This is the lower front of a pool cleaner's body. It leads water up to a rocking valve, lets some in at the sides if the floor inlet clogs, and lets air out as the cleaner sinks.

Datum: floor centre, x toward the hose, z up.
- Valve body: joins on a plane square to a 45° axis, through x 17, z 53. Behind that, its rear wall comes down to z 30, from x 47.4 to 51.4. Its cheeks are at y ±28, its chamber is 49 mm wide, and its cheek rebates are 4.1 deep and 52.6 across. A 3 mm side fin ends there at z 48.5, and so does a crest over the roof, about 14 mm wide and 3 thick on a 2.4 mm web, with its top at z 94.
- Turning disc: thrusts up at z 26.5, radius 56 to 60.5.
- Bottom cover: 3.5 x 9.5 self-tappers at x ±20, y ±34.6, in 7.9 mm sockets with floors at z 20.1. Its round wall, 110 mm across, closes against this part at z 26.5.
- Baffle: 49 mm wide, enters from below, reaches x -37; its side plates line the cheeks down to z 35 as far back as x 14; one like screw at x -31, its shelf's top at z 37.5.

Load: 60 N across the joint. Chlorine and sun; 50,000 a year.

The part must join, seal and carry screws on three sides, so I mould it in ASA, which takes cement and stands sun. The mould parts on the mid-plane. One slide forms the inlet and bosses from below, another the seam.

- **Seam:** a 4 mm tongue on each cheek fits the rebate and locates the cement joint. The cheeks stand 0.4 mm inside the valve body's, so a small mismatch doesn't leave a proud edge.
- **Flange:** 122 mm across and 3.5 thick, it covers the disc's thrust face except at a flat on the side toward the hose.
- **Cover screws:** four 7.6 mm bosses reach down into the cover's sockets. Their 2.8 mm pilots are 8.3 deep and stop 1.2 mm short of the flange's top.
- **Baffle screw:** its boss runs up into the sloping nose, which braces it.
- **Water and air:** a window of about 41 by 16 mm in each cheek is the side inlet. The baffle's side plates cover it down to z 35, so the water comes in through a slot 4.7 mm high at its foot. Two slots, 3.2 mm wide, at the edges of the chamber's roof let air out.

The side fins run on over the windows, and the crest runs on down the nose.

The part in CadQuery (millimetres):

```python
"""Foot housing."""

import math
import cadquery as cq

LEAN, AXIS_Z = 45, 36
TUBE_OFFSET = 25
HAMMER_U = 106
HAMMER_NOSE_R = 4
HAMMER_R = 86
HAMMER_WEDGE, HAMMER_SWING = 25, 25
LOWER_SEAT = 68.5  # slope to the floor
UPPER_SEAT = LOWER_SEAT - HAMMER_WEDGE - HAMMER_SWING
POCKET_R = HAMMER_NOSE_R + 0.02
CHAMBER_HALF, CHAMBER_DRAFT = 24.9, 0.8
FLANGE_R, FLANGE_FLAT, FLANGE_UNDER, FLANGE_TOP = 61, 55.5, 26.5, 30
HOUSING_HALF, HOUSING_WALL, HOUSING_EDGE_R = 28, 3.7, 3.5
NOSE_TOP = 90
NOSE_OUT = ((-49, -40.5), (-21, -17.5))  # x of the crown and of the corners, at the flange and at the top
NOSE_IN = ((-46, -37.4), (-18, -14.3))
SEAM_U, SEAM_STEP = 24, 0.4
TONGUE_HALF, TONGUE_H, TONGUE_SPAN = 26.2, 4, (-24, 34)
BEAD_R = 21
CREST_CENTRE, CREST_R, CREST_T = (93, 25), 136, 3
CREST_PLAN = ((-26, 1.5), (10, 5), (52, 11.5), (85, 18), (101, 20), (115, 16.5), (124, 9), (130, 1.5))  # u, half width
BROW_CENTRE, BROW_R, BROW_T = (-12, 28.5), 20, 3
BROW_PLAN = ((-36, 39), (-22, 41.5), (-8, 43.5), (6, 48.5), (20, 52.5), (32, 50), (42, 41), (47, 26))  # x, half width
WINDOW_FRONT = 11
VENT_AT, VENT_SIZE, VENT_FLOOR = (20, 46), (15, 3.2), 20
WEB_T = 2.4
BAFFLE_T = 2.5
BAFFLE_Z = FLANGE_TOP + 5
BAFFLE_SCREW_X = -31
SCREW_L = 9.5
SCREW_HEAD_H = 2.9
PILOT_D = 2.8
BOSS_D, FOOT_SCREW_R, FOOT_SCREW_ANGLES = 7.6, 40, (60, 120, 240, 300)
PAD_R = 65
TREAD_H = 12
PLUG_L = 2
PLUG_HEAD_T = 1.2
CUP_FLOOR = 1.8
SCREW_SEAT = TREAD_H + PLUG_HEAD_T + PLUG_L + 0.2 + SCREW_HEAD_H  # z where the heads of the cover's screws bear
DISC_R = 200


def tan(degrees):
    return math.tan(math.radians(degrees))


def toward(start, slope, length):
    """The point that lies length from start, at a slope to the first axis."""
    return start[0] + length * math.cos(math.radians(slope)), start[1] + length * math.sin(math.radians(slope))


def side(u, v=0):
    """x and z of a place on the drive axis."""
    return toward(toward((0, AXIS_Z), LEAN, u), LEAN + 90, v)


def spot(xz, y=0):
    return xz[0], y, xz[1]


def heading(slope):
    return spot(toward((0, 0), slope, 1))


def station(u, v=0):
    """A plane square to the 45° axis: its z runs along u, its x along v."""
    return cq.Plane(origin=spot(side(u, v)), xDir=heading(LEAN + 90), normal=heading(LEAN))


APEX = side(HAMMER_U)
THROAT = APEX[0] + POCKET_R / math.sin(math.radians(LOWER_SEAT)) - (APEX[1] - FLANGE_TOP) / tan(LOWER_SEAT)  # x where the lower seat meets the flange
FOOT_SCREWS = [toward((0, 0), angle, FOOT_SCREW_R) for angle in FOOT_SCREW_ANGLES]


def outline(plane, *points):
    """A closed sketch through points; a third number rounds that corner."""
    corners = [p[:2] for p in points]
    sketch = cq.Sketch().polygon(corners + corners[:1])
    for x, y, radius in (p for p in points if len(p) == 3):
        sketch = sketch.reset().vertices(cq.selectors.NearestToPointSelector((x, y, 0))).fillet(radius)
    return cq.Workplane(plane).placeSketch(sketch.reset())


def beyond(plane):
    """All that lies on the side of a plane to which its normal points."""
    return cq.Workplane(plane).rect(4 * DISC_R, 4 * DISC_R).extrude(4 * DISC_R)


def cone(place, bottom_r, top_r, height):
    """An upright cone that stands on place."""
    return cq.Workplane(obj=cq.Solid.makeCone(bottom_r, top_r, height, cq.Vector(*place), cq.Vector(0, 0, 1)))


def wedge(apex, radius, upper, lower):
    """Side outline between two slopes that touch a round nose about apex."""
    length = 260
    point = toward(apex, (upper + lower) / 2, radius / math.sin(math.radians((lower - upper) / 2)))
    return outline("XZ", (*point, radius), toward(point, upper, -length), toward(point, lower, -length))


def behind_nose(rows, low, high):
    """All that lies ahead of the body's nose, which is round at the flange and flatter at the top."""
    behind = cq.Workplane("XY")
    for z in (low, high):
        crown, corner = (a + (b - a) * (z - FLANGE_TOP) / (NOSE_TOP - FLANGE_TOP) for a, b in zip(*rows))
        half, corner = HOUSING_HALF * 1.1, crown + (corner - crown) * 1.21
        behind = (
            behind.copyWorkplane(cq.Workplane("XY", origin=(0, 0, z)))
            .moveTo(corner, -half)
            .threePointArc((crown, 0), (corner, half))
            .lineTo(-DISC_R, half)
            .lineTo(-DISC_R, -half)
            .close()
        )
    return behind.loft(ruled=True)


def chamber(low=0):
    """The room of the rocking valve (the hammer) between its two seats, open downward."""
    top = APEX[1] + 2 * POCKET_R
    half_low, half_top = (CHAMBER_HALF - (z - FLANGE_UNDER) * tan(CHAMBER_DRAFT) for z in (low, top))
    section = outline("YZ", (-half_low, low), (half_low, low), (half_top, top), (-half_top, top))
    return (
        wedge(APEX, POCKET_R, UPPER_SEAT, LOWER_SEAT)
        .extrude(HOUSING_HALF, both=True)
        .intersect(section.extrude(DISC_R - 1, both=True))
        .cut(behind_nose(NOSE_IN, low - 1, NOSE_TOP + 6))
    )


def tongues():
    """The lap on each cheek that locates the valve body on the foot housing."""
    low, high = TONGUE_SPAN
    return (
        cq.Workplane(station(SEAM_U - 1))
        .center((low + high) / 2, 0)
        .rect(high - low, 2 * TONGUE_HALF)
        .extrude(TONGUE_H + 1, taper=1.5)
    )


def leaf(plane, edge):
    """A plan that is symmetric about its first axis, with a smooth edge through the given points."""
    back = [(a, -b) for a, b in reversed(edge)]
    return (
        cq.Workplane(plane)
        .moveTo(*edge[0])
        .spline(list(edge[1:]), includeCurrent=True)
        .lineTo(*back[0])
        .spline(back[1:], includeCurrent=True)
        .close()
    )


def blade(plane, at, thickness, half, draft=1):
    """Section of a rib that is thickest on the parting plane and thins toward both sides."""
    thin = thickness / 2 - half * tan(draft)
    return outline(plane, (0, at - thickness / 2), (half, at - thin), (half, at + thin), (0, at + thickness / 2), (-half, at + thin), (-half, at - thin))


def crest():
    """A leaf-shaped cap on a web."""
    hub = cq.Plane(origin=spot(CREST_CENTRE), xDir=(0, 1, 0), normal=heading(LEAN))
    plan = cq.Plane(origin=spot(side(0, TUBE_OFFSET)), xDir=heading(LEAN), normal=heading(LEAN + 90))
    cap = (
        blade(hub, -(CREST_R - CREST_T / 2), CREST_T, BEAD_R + 1, 1.2)
        .revolve(360, (0, 0, 0), (1, 0, 0))
        .intersect(leaf(plan, CREST_PLAN).extrude(HAMMER_R))
    )
    tail, tip, base = CREST_PLAN[0][0] + 1, CREST_PLAN[-1][0] - 2, TUBE_OFFSET + 6
    web = (
        cq.Workplane("XZ")
        .center(*CREST_CENTRE)
        .circle(CREST_R - CREST_T / 2)
        .extrude(WEB_T / 2, both=True)
        .intersect(
            outline("XZ", side(tail, base), side(tip, base), side(tip, HAMMER_R), side(tail, HAMMER_R))
            .extrude(WEB_T, both=True)
        )
    )
    return cap.union(web)


def brows():
    """An eyebrow over each window."""
    x, z = BROW_CENTRE
    brow = cq.Workplane("XZ")
    for y, thickness in ((CHAMBER_HALF - 2, BROW_T), (FLANGE_FLAT, BROW_T - 1)):
        inner, outer = BROW_R - thickness / 2, BROW_R + thickness / 2
        brow = (
            brow.copyWorkplane(cq.Workplane("XZ", origin=(0, -y, 0)))
            .moveTo(x - outer, z)
            .threePointArc(toward(BROW_CENTRE, 135, outer), (x, z + outer))
            .lineTo(FLANGE_FLAT, z + outer)
            .lineTo(FLANGE_FLAT, z + inner)
            .lineTo(x, z + inner)
            .threePointArc(toward(BROW_CENTRE, 135, inner), (x - inner, z))
            .close()
        )
    brow = brow.loft(ruled=True).intersect(leaf("XY", BROW_PLAN).extrude(NOSE_TOP, both=True))
    return brow.union(brow.mirror("XZ"))


def housing():
    """The outside that valve body and foot housing share: flat cheeks, a crowned roof, a round nose, the crest and the eyebrows."""
    floor = cq.Plane(origin=(0, 0, FLANGE_UNDER + 1), xDir=(1, 0, 0), normal=(0, 0, -1))
    steps = (
        cq.Workplane(station(SEAM_U))
        .pushPoints([(0, -HOUSING_HALF), (0, HOUSING_HALF)])
        .rect(2 * PAD_R, 2 * SEAM_STEP)
        .extrude(-PAD_R)
    )
    return (
        wedge(APEX, POCKET_R + HOUSING_WALL, UPPER_SEAT, LOWER_SEAT)
        .extrude(HOUSING_HALF, both=True, taper=2)
        .edges()
        .filter(lambda e: abs(abs(e.Center().y) - HOUSING_HALF) < 0.01 and e.Center().x > -PAD_R)
        .fillet(HOUSING_EDGE_R)
        .cut(beyond(floor))
        .cut(behind_nose(NOSE_OUT, FLANGE_UNDER, NOSE_TOP + 6))
        .cut(steps)
        .union(crest())
        .union(brows())
    )


def foot_room():
    """The inlet under the rocking valve, open downward through the flange."""
    spread = 2 * FLANGE_TOP * tan(0.8)
    throat = (
        cq.Workplane("XY")
        .center(THROAT / 2, 0)
        .rect(THROAT + spread, 2 * CHAMBER_HALF - 0.4 + spread)
        .extrude(FLANGE_TOP, taper=0.8)
    )
    return chamber().cut(beyond(station(SEAM_U + TONGUE_H))).union(throat)


def flange():
    """Flange, cut flat on the side toward the hose."""
    rim = FLANGE_TOP - (FLANGE_R + 1) * tan(0.6)
    roof = outline("YZ", (-FLANGE_R - 1, 0), (FLANGE_R + 1, 0), (FLANGE_R + 1, rim), (0, FLANGE_TOP), (-FLANGE_R - 1, rim))
    flat = outline("XY", (FLANGE_FLAT - 0.6, -40), (FLANGE_FLAT, 0), (FLANGE_FLAT - 0.6, 40), (PAD_R, 40), (PAD_R, -40))
    return (
        outline("XZ", (0, FLANGE_UNDER), (FLANGE_R, FLANGE_UNDER), (FLANGE_R, FLANGE_TOP + 0.1, 1.6), (0, FLANGE_TOP + 0.1))
        .revolve(360, (0, 0, 0), (0, 1, 0))
        .intersect(roof.extrude(DISC_R, both=True))
        .cut(flat.extrude(NOSE_TOP, both=True))
    )


def make_foot_housing():
    """Nose, windows and flange, cemented to the valve body along the seam across the cheeks."""
    foot = housing().cut(beyond(station(SEAM_U))).union(tongues()).union(flange()).cut(foot_room())

    # Side inlets, and two vents that let the air out as it sinks
    (x, z), r = BROW_CENTRE, BROW_R - BROW_T / 2 - 0.4
    window = outline("XZ", (x - r + 0.3, FLANGE_TOP + 0.3), (WINDOW_FRONT, FLANGE_TOP + 0.3), (WINDOW_FRONT, z + r, 4), (x - r + 0.3, z + r, r - 2))
    foot = foot.cut(window.extrude(HOUSING_HALF + 0.1, both=True))
    vent = (
        cq.Workplane("XZ", origin=(0, -VENT_FLOOR, 0))
        .center(*side(*VENT_AT))
        .slot2D(*VENT_SIZE, LEAN + 90)
        .extrude(10, taper=-1)
    )
    foot = foot.cut(vent).cut(vent.mirror("XZ"))

    # Bosses for the baffle screw and the four foot screws
    place = (BAFFLE_SCREW_X, 0, BAFFLE_Z + BAFFLE_T)
    boss = (
        cone(place, BOSS_D / 2 - 0.2, BOSS_D / 2 + 0.15, 36)
        .cut(cone(place, PILOT_D / 2, PILOT_D / 2 - 0.3, 36))
        .cut(behind_nose([(a - 0.5, b - 0.5) for a, b in NOSE_IN], FLANGE_TOP, NOSE_TOP + 1))
    )
    foot = foot.union(boss)
    for x, y in FOOT_SCREWS:
        place = (x, y, SCREW_SEAT + CUP_FLOOR)
        foot = foot.union(cone(place, BOSS_D / 2, BOSS_D / 2 + 0.1, FLANGE_UNDER - SCREW_SEAT - CUP_FLOOR))
        foot = foot.cut(cone(place, PILOT_D / 2, PILOT_D / 2 - 0.08, SCREW_L + 0.6 - CUP_FLOOR))
    return foot


result = make_foot_housing()
```
